Hot aluminium blocks are lifted from a heater with a steel rod that screws into them. This part is the handle on the rod's top end.
- Rod: 8 mm diameter, knurled at the end. A groove 1.5 wide with a 6.8 root is centred 3.5 from the end. The handle may cover the last 6 mm.
- Pull: 50 N along the rod, shared by two fingers about 25 mm either side of it.
- Screwing in takes 200 N mm.
- The block may be at 130 °C, and the rod brings some of that heat up.
- When stowed, the rod's axis lies 9.5 mm from the instrument's side, and the handle lies along that side.
- It must never come off the rod.
- 1,500 a year.

I mould the handle straight over the rod in PA6-GF30, which keeps its stiffness when warm. Plastic fills the rod's groove and locks the pull: 50 N over the 14 mm² shoulder is 3.6 MPa. The knurl takes the torque.

It is a T, 66 mm long, so a finger has 29 mm on each side of the rod. The middle narrows to 8.5 mm and the lobes swell to 15.5, which keeps the fingers in place. At 14 mm wide it clears the instrument's side by 2.5 mm when stowed.

With 25 N on each side at 25 mm, the waist carries 625 N mm. Counting only the 6 mm of plastic beside the rod, less draft and chamfers, that is 625 / 67 mm³ = 9.3 MPa.

Solid lobes would sink and warp, so both are cored from either face, down to walls of about 2.3 mm and a 2.5 mm web. The middle 13 mm stays solid round the rod.

CAD program (FreeCAD, mm):

```python
"""Lifter grip."""

import math

import FreeCAD as App
import Part
from FreeCAD import Vector

WALL = 2.5
DRAFT = 1
LIFT_THREAD = 8
ROD_D = LIFT_THREAD
ROD_L = 90
ROD_SUNK = 6
END_CHAMFER = 0.7
ROD_GROOVE = (6.8, 1.5, 3.5)  # root, width and place of the groove that keys into the grip
GRIP_L, GRIP_W, GRIP_T, GRIP_WAIST, GRIP_LOBE, GRIP_WALL = 66, 14, 15.5, 8.5, 16, 2


def make_lifter_rod():
    """Runs from its knurled, grooved end at z = 0 to its M8 x 1 end."""
    rod = Part.makeCylinder(ROD_D / 2, ROD_L)
    rod = rod.makeChamfer(END_CHAMFER, [e for e in rod.Edges if isinstance(e.Curve, Part.Circle)])
    root, width, place = ROD_GROOVE
    base = Vector(0, 0, place - width / 2)
    groove = Part.makeCylinder(ROD_D, width, base).cut(Part.makeCylinder(root / 2, width, base))
    return rod.cut(groove)


ROD_IN_GRIP = App.Placement(Vector(0, GRIP_WAIST / 2 - ROD_SUNK, 0), App.Rotation(Vector(1, 0, 0), -90))


def grip_outline(inset, z, rib=None):
    """The outline moved in by inset, or only its right lobe beyond x = rib."""
    flat = GRIP_L / 2 - GRIP_LOBE
    sag = (GRIP_T - GRIP_WAIST) / 2
    radius = (flat**2 + sag**2) / (2 * sag)
    centre_y = GRIP_WAIST / 2 + radius
    radius += inset

    x, y, r = GRIP_L / 2 - inset, GRIP_T / 2 - inset, 5 - inset
    k = r * (1 - math.sqrt(0.5))
    flat = math.sqrt(radius**2 - (centre_y - y) ** 2)

    def line(a, b):
        return Part.LineSegment(Vector(*a, z), Vector(*b, z)).toShape()

    def arc(a, b, c):
        return Part.Arc(Vector(*a, z), Vector(*b, z), Vector(*c, z)).toShape()

    def waist(px):
        return centre_y - math.sqrt(radius**2 - px**2)

    lobe = [
        line((flat, -y), (x - r, -y)),
        arc((x - r, -y), (x - k, k - y), (x, r - y)),
        line((x, r - y), (x, y - r)),
        arc((x, y - r), (x - k, y - k), (x - r, y)),
        line((x - r, y), (flat, y)),
    ]
    if rib is None:
        half = lobe + [arc((flat, y), (0, waist(0)), (-flat, y))]
        return Part.Wire(half + [e.rotated(Vector(0, 0, 0), Vector(0, 0, 1), 180) for e in half])

    mid = (flat + rib) / 2
    return Part.Wire(lobe + [
        arc((flat, y), (mid, waist(mid)), (rib, waist(rib))),
        line((rib, waist(rib)), (rib, -waist(rib))),
        arc((rib, -waist(rib)), (mid, -waist(mid)), (flat, -y)),
    ])


# drafted both ways from the middle, with 0.5 chamfers at both ends
draft = math.radians(DRAFT)
top = GRIP_W / 2
top_inset = top * math.tan(draft)
chamfer_z = top - 0.5 * math.cos(draft)
chamfer_inset = top_inset - 0.5 * math.sin(draft)
grip = Part.makeLoft([
    grip_outline(top_inset + 0.5, -top),
    grip_outline(chamfer_inset, -chamfer_z),
    grip_outline(0, 0),
    grip_outline(chamfer_inset, chamfer_z),
    grip_outline(top_inset + 0.5, top),
], True, True)

# pockets in both lobes
depth = (GRIP_W - WALL) / 2
shrink = depth * math.tan(draft)
inset = GRIP_WALL + 0.3
rib = ROD_D / 2 + WALL
pocket = Part.makeLoft([
    grip_outline(inset + shrink, top - depth, rib + shrink),
    grip_outline(inset, top, rib),
], True, True)
pockets = [pocket]
for axis in (Vector(1, 0, 0), Vector(0, 1, 0), Vector(0, 0, 1)):
    pockets.append(pocket.rotated(Vector(0, 0, 0), axis, 180))
for p in pockets:
    grip = grip.cut(p)

grip = grip.cut(make_lifter_rod().transformed(ROD_IN_GRIP.toMatrix()))

result = grip
Part.show(result)
```
